- Body of a 16-leg logic chip on a 12 V control card. It seals the silicon and holds the legs.
- Datum: the centre of the leg pattern, on the card's top face.
- Legs: two rows 7.62 mm apart, eight a row at 2.54 mm pitch. Each enters the body's side 2.4 mm above the card, as a strip 0.25 thick and 1.4 wide, and must be gripped for 1 mm.
- Leg 1 is at one end of a row. A person inserting chips by hand must see which end that is.
- Next part: a capacitor across one end, its near side 11 mm from the datum.
- The card is washed after soldering, so water must drain from under the body.
- Still air, 10 to 40 °C. 800 a year.

The legs lie in one plane, 2.4 mm up, so the mould parts there. Epoxy is transfer-moulded around them in two halves, each 1.8 mm thick and drafted 7° so that it releases.

The body is 6.4 mm wide at the seam, which leaves 0.6 mm to the leg rows on each side for the legs to bend down. It is 21 mm long. The end legs' strips reach 9.6 mm from the centre, so 0.9 mm of epoxy covers them, and 0.5 mm stays free to the capacitor.

The underside is 0.6 mm above the card, and water can drain there. A round recess, 2.2 mm wide and 0.6 mm deep, marks the end with leg 1. The ejector leaves a mark of the same width at the other end. That one is only 0.15 mm deep, so the two are not confused.

CAD program (CadQuery, mm):

```python
"""Long chip."""

import cadquery as cq

GRID = 2.54
# every part is drawn with the board's top at z = 0
DIP_ROWS, DIP_W, DIP_L = 3 * GRID, 6.4, {14: 19, 16: 21}
DIP_SEAM, DIP_HALF, DIP_DRAFT = 2.4, 1.8, 7
DIP_MARK_D, DIP_KEY_IN, DIP_KEY_DEEP, DIP_EJECTOR_IN, DIP_EJECTOR_DEEP = 2.2, 2, 0.6, 3, 0.15
LEG_T, LEG_SHOULDER, LEG_SET = 0.25, 1.4, 1
DIP = {legs: [(side * DIP_ROWS / 2, side * (n - (legs - 2) / 4) * GRID) for side in (-1, 1) for n in range(legs // 2)]
       for legs in DIP_L}


legs = 16

length, root = DIP_L[legs], (DIP_W - DIP_ROWS) / 2 - LEG_SET

# the legs' shoulders, reaching into the body at the seam
shoulders = (
    cq.Workplane("XY", origin=(0, 0, DIP_SEAM))
    .pushPoints(DIP[legs])
    .box(-2 * root, LEG_SHOULDER, LEG_T)
)

chip = (
    cq.Workplane("XY", origin=(0, 0, DIP_SEAM))
    .rect(DIP_W, length)
    .extrude(DIP_HALF, both=True, taper=DIP_DRAFT)
    .faces(">Z")
    .workplane(origin=(0, 0, 0))
    .moveTo(0, length / 2 - DIP_KEY_IN)
    .hole(DIP_MARK_D, DIP_KEY_DEEP)  # marks the end with pin 1
    .moveTo(0, DIP_EJECTOR_IN - length / 2)
    .hole(DIP_MARK_D, DIP_EJECTOR_DEEP)
    .cut(shoulders)
)

result = chip
```
